- Partition between rows of cells in a cart's battery tray; three separate four rows.
- The tray is folded from 3 mm sheet. It is 844 mm wide inside, with a 3 mm radius where floor meets sides.
- The tray rests only on two ledges along its sides, 730 mm apart.
- Each row holds six cells of 15 kg. Rows are at 216 mm pitch. A cell's body is 209 mm deep; its lid, from 285 mm up, is 211.4 mm.
- The cells are lowered in from above and must not shift when the cart brakes.
- The floor must not sag under them.
- 180 a year.

The tray's floor is the real problem. As a plain 3 mm sheet across 730 mm, it would sag by more than 30 mm under 360 kg. An upright partition welded to it works as a beam.

The divider is laser-cut from 3 mm S235, 844 mm long, and stands 147 mm high on the floor. One row weighs 0.88 kN, which bends it by about 80 N m. At 10.8 cm³ that is under 8 MPa, so jolts don't matter.

The bodies of neighbouring rows are 7 mm apart. The sheet takes 3 and leaves 2 mm on each side for lowering the cells. It ends well below the lids, where the gap is narrower, yet reaches about half the cells' height and holds them upright.

Both lower corners are cut off by 3 mm to clear the tray's bend.

The model, in FreeCAD:

```python
"""Tray divider. y is the height above the underside of the tray's 3 mm floor, and z runs through the sheet."""

import FreeCAD as App
import Part
from FreeCAD import Vector

TRAY = (850, 300, 924)
TRAY_T = 3
DIVIDER_H = 150

half = TRAY[0] / 2 - TRAY_T
z = -TRAY_T / 2
outline = Part.makePolygon([
    Vector(-half + TRAY_T, TRAY_T, z),
    Vector(half - TRAY_T, TRAY_T, z),
    Vector(half, 2 * TRAY_T, z),
    Vector(half, DIVIDER_H, z),
    Vector(-half, DIVIDER_H, z),
    Vector(-half, 2 * TRAY_T, z),
    Vector(-half + TRAY_T, TRAY_T, z),
])
wall = Part.Face(outline).extrude(Vector(0, 0, TRAY_T))

result = wall
Part.show(result)
```
